A leg cradle has two rails above a single cross tube. One leaning member on each side joins them by welding. Take as datum the point where its axis meets the cross tube's axis.

- Cross tube: 22.2 mm across, running from side to side. A 3 mm hole in its wall opens into each leaning member and vents it for welding.
- Rail: 19.05 mm across, running lengthwise, its axis 101 mm higher and 84 mm further out.
- Load: 100 N down on the rail, and up to 40 N m about the cross tube's axis, at worst all on one member.
- Both joints are TIG welded in a jig, so gaps must be small.
- Wiped with disinfectant; no paint.
- Quantity: 600 a year.

A straight tube is a light way to join two tubes, and sawn 304 stock needs no tooling or paint. The axes lie √(101² + 84²) = 131 mm apart, and the post leans 40° from upright.

It is 19.05 mm across with a 1.5 mm wall. The 40 N m, together with 100 N × 84 mm sideways, makes about 41 N m. Taken all as bending, on a section modulus of 337 mm³, that is some 120 MPa.

Both ends are coped to the tube that they meet, so the weld has no gap to bridge. The upper cope is square to the post. The lower one is cut on an angle plate, because the cross tube lies 50° from the post's axis.

The post is as wide as the rail, so a full cope would run out to knife edges that burn away in welding. The tube is therefore sawn 4 mm short of the rail's axis, which leaves the lips blunt.

CAD program (OpenSCAD, mm):

```openscad
// Post. Coped to the cross tube below and to the rail above.
// Origin where its axis meets the cross tube's; z runs up the post, which leans 40 degrees from upright in the cradle.

$fn = 96;

RAIL_Y = 139;
RAIL_D = 19.05;
RAIL_WALL = 1.5;
HINGE_DROP = 101;
POST_Y = 55;
POST_L = norm([RAIL_Y - POST_Y, HINGE_DROP]);
POST_LEAN = atan2(RAIL_Y - POST_Y, HINGE_DROP);
POST_ENDS = [1.5, POST_L - 4];  // as sawn, from the cross tube's axis
CROSS_D = 22.225;

module tube(d, wall, z0, z1) {
    translate([0, 0, z0])
        linear_extrude(z1 - z0)
            difference() {
                circle(d = d);
                circle(d = d - 2 * wall);
            }
}

difference() {
    tube(RAIL_D, RAIL_WALL, POST_ENDS[0], POST_ENDS[1]);

    // cross tube
    rotate([POST_LEAN - 90, 0, 0])
        cylinder(d = CROSS_D, h = 100, center = true);

    // rail
    translate([0, 0, POST_L])
        rotate([0, 90, 0])
            cylinder(d = RAIL_D, h = 100, center = true);
}
```
